A crank's two taper bearings need 0.05 mm of end play, and castings and plates vary by more than that. The front bearing sits in a flange, screwed through a steel face plate into the gear case. What lies between flange and plate sets the play, and that is your part.

From the shaft's axis:
- flange: 196 mm across, with a 99.95 mm spigot, 48 mm long, that passes through the plate's 103 mm bore;
- the plate's seat: 198 mm across, 1 mm deep;
- four M12 screws on a radius of 85 mm, 90° apart.

The fitter measures the play with everything in place. He must then be able to change the setting without drawing the spigot out of its bore. Settings run from 0.5 to 1.5 mm in steps of 0.05. The joint is clamped hard and never moves. Allow for two pieces per machine, 600 a year.

A full ring would have to pass over the whole 48 mm spigot, so the flange would have to come off. A half ring goes in from the side: the screws come out, the flange is eased forward a little, and one piece slips in from each side.

Each half follows its neighbours: 196 mm outside like the flange, 103 inside like the plate's bore, with two 13.5 mm holes for the M12 screws. The cut edge lies 1.5 mm short of the middle, so a centred pair leaves a 3 mm gap. That keeps the halves from riding up on each other: each has 0.75 mm of play at either screw and can tilt. Its holes lie 60.1 mm to either side of the cut's midpoint and its rim 98 mm, so there the edge can come 0.75 × 98/60.1 = 1.22 mm inward, and a pair can close 2.44 mm. With a 1 mm gap they could lap by 1.44 mm; 3 mm leaves 0.56 mm between them at worst. The holes stand at 45° to the cut, which keeps it clear of the screws.

I laser-cut it from stainless shim stock. The stock's thickness is the setting, so nothing needs machining, and it won't rust in the joint. The nominal piece is 1 mm thick. Both halves of a pair must have the same thickness.

The part in CadQuery (millimetres):

```python
"""Crank shim."""

import cadquery as cq

CLEAR = {3: 3.4, 4: 4.5, 5: 5.5, 6: 6.6, 8: 9, 10: 11, 12: 13.5, 16: 18}
SHIM = 1

CRANK_AXIS, SHOULDER = cq.Vector(-30, 130), cq.Vector(60, 465)
FACE = dict(bore=103, hub_thread=12)
HUB_CIRCLES = ((CRANK_AXIS, 85), (SHOULDER, 76))
CRANK_FLANGE_OUT = [(99.95, -48, 0), (196, 0, 15)]
SHIM_GAP = 3  # a pair can close 2.44 at the rim, by its play on the screws
flange = CRANK_FLANGE_OUT
circle = HUB_CIRCLES[0][1]

half = (
    cq.Workplane("XY")
    .circle(flange[1][0] / 2)
    .circle(FACE["bore"] / 2)
    .polarArray(circle, 45, 360, 4)
    .circle(CLEAR[FACE["hub_thread"]] / 2)
    .extrude(SHIM)
    .intersect(
        cq.Workplane("XY", origin=(SHIM_GAP / 2, 0, 0))
        .box(flange[1][0], 2 * flange[1][0], SHIM, centered=(False, True, False))
    )
)

result = half
```
